A softly mounted motor stands up through the floor of a centrifuge's bowl. This part closes the gap between them so that spilt blood can't run down onto the motor.

Heights are from the bench, radii from the shaft's axis.
- Bowl floor: 1 mm steel, z 89 to 90, with a hole of radius 52.
- Motor: radius 40 up to z 128, with its top edge rounded to 3 mm, then a round boss of radius 15 up to z 131.
- The motor's top sways up to 4.5 mm sideways; the part must follow without stiffening the mounts much.
- Turning parts begin at z 133.
- It is fitted by hand from above, after the motor and bowl are in place.
- Wiped with neutral cleaner or 70% ethanol.
- 3,000 a year.

It has to stretch, follow the sway and survive ethanol, so I mould it in EPDM as a thin cap, 2 mm thick on top and up to 2.6 mm at the foot of its side.

The neck is 28.6 across and is stretched 5% over the 30 mm boss, which grips without a clamp. From there the cap runs outwards, turns down with a large radius and meets the floor. It stays 6 mm or more from the motor's straight side and, measured sideways, a little under 5 mm from its rounded top edge, just more than the 4.5 mm of sway. Its top, at z 130.8, keeps 2.2 mm below the turning parts.

At the floor a groove 0.75 high grips the 1 mm sheet, so the rubber is always squeezed. Above the groove a flange of radius 58 covers the hole's edge. Below it a small barb stands 1.2 mm beyond the hole and snaps through when the boot is pushed down.

The model, in CadQuery:

```python
"""Motor boot."""

import cadquery as cq

BOWL_T = 1
BOWL_Z = 89
BOWL_HOLE = 52
MOTOR_TOP = 128

floor, r = BOWL_Z + BOWL_T, BOWL_HOLE

profile = (
    cq.Sketch()
    .polygon([
        (14.3, MOTOR_TOP + 0.8),
        (14.3, MOTOR_TOP + 2.8),
        (r - 3, MOTOR_TOP + 2.8),
        (r + 0.5, floor + 2),
        (r + 6, floor + 2),
        (r + 6, floor - 0.25),
        (r + 0.3, floor - 0.25),
        (r + 0.3, BOWL_Z),
        (r + 1.2, BOWL_Z),
        (r - 0.5, BOWL_Z - 3),
        (r - 1.6, BOWL_Z - 3),
        (r - 5, MOTOR_TOP + 0.8),
        (14.3, MOTOR_TOP + 0.8),
    ])
    .vertices(cq.selectors.NearestToPointSelector((r - 3, MOTOR_TOP + 2.8, 0)))
    .fillet(12)
    .reset()
    .vertices(cq.selectors.NearestToPointSelector((r - 5, MOTOR_TOP + 0.8, 0)))
    .fillet(9)
    .reset()
)

result = cq.Workplane("XZ").placeSketch(profile).revolve(360, (0, 0, 0), (0, 1, 0))
```
